Where the two hinge plates of a right-knee exoskeleton close in front, a finger could be caught, and this guard must cover the gap. All sizes are from the knee axis at the outer face of the shank's plate. The thigh's plate carries the guard on its front edge, 20 mm forward and 9.5 to 16.5 mm inward, with M3 threads 2 and 15 mm above the axis, 13 mm inward. The shank's plate turns outside it, from its outer face to 8.5 mm inward, with a round head of 15 mm radius, and meets the thigh's plate 8 mm below the axis when the leg is straight. Its front then widens below the head to 20 mm forward, round a shoulder of 12 mm radius centred 8 mm forward and 10 mm below the axis. A bar above ends 20.5 mm over the axis; its front edge is 18 mm forward. Loads are knocks and fingers only, and the volume is five a year.

The gap to be filled has a curved, moving side, so a bent strip would leave an opening. I print a solid guard in PA12.

Its front is a plate 4 mm thick, from 8 mm below the axis to 23 mm above, so it reaches down to where the plates meet. Two countersunk M3 screws hold it, and its outer edges are chamfered by 1 mm.

Behind the plate a lip fills the pinch in front of the shank's round head. Its sloping face lies 15.8 mm from the axis, which leaves 0.8 mm to the 15 mm head: free to turn, too narrow for a finger. The lip stops 0.5 mm under the bar above, and a thin strip runs up in front of that bar with the same gap. The lower inside edge of the plate is cut away to clear the shank's plate.

CAD program (CadQuery, mm):

```python
"""Right knee guard."""

import cadquery as cq

CLEAR = {2: 2.4, 2.5: 2.9, 3: 3.4, 4: 4.5, 5: 5.5}
SUNK_HEAD = 2.24  # ISO 10642, times the thread
SHANK_FACE = 0
UPPER_Z = (-16.5, -9.5)
UPPER_FRONT = 20
STOP_UP = -8
GUARD_Z, GUARD_UP, GUARD_T, GUARD_TIP = (-18.5, SHANK_FACE - 0.5), (STOP_UP, 23), 4, -5
GUARD_LIP = [(UPPER_FRONT, GUARD_TIP), (UPPER_FRONT, GUARD_UP[1]), (18.5, GUARD_UP[1]), (18.5, 20), (12, 20), (12, 11.5)]
GUARD_SCREWS = (2, 15)
GUARD_SCREW_Z = -13

front = UPPER_FRONT + GUARD_T
guard = (
    cq.Workplane("XY", origin=(UPPER_FRONT, GUARD_UP[0], GUARD_Z[0]))
    .box(GUARD_T, GUARD_UP[1] - GUARD_UP[0], GUARD_Z[1] - GUARD_Z[0], centered=False)
    .faces(">X")
    .edges()
    .chamfer(1)
)

# clears the lower hinge
relief = (
    cq.Workplane("XY", origin=(0, 0, GUARD_Z[0]))
    .polyline([(UPPER_FRONT, GUARD_UP[0]), (UPPER_FRONT + 1, GUARD_UP[0]), (UPPER_FRONT, GUARD_TIP)])
    .close()
    .extrude(GUARD_Z[1] - GUARD_Z[0])
)

# fills the pinch in front of the lower hinge's head
lip = (
    cq.Workplane("XY", origin=(0, 0, UPPER_Z[1]))
    .polyline(GUARD_LIP)
    .close()
    .extrude(GUARD_Z[1] - UPPER_Z[1])
)

guard = guard.cut(relief).union(lip)

result = (
    guard.copyWorkplane(cq.Workplane("YZ", origin=(front, 0, 0)))
    .pushPoints([(up, GUARD_SCREW_Z) for up in GUARD_SCREWS])
    .cskHole(CLEAR[3], SUNK_HEAD * 3, 90)
)
```
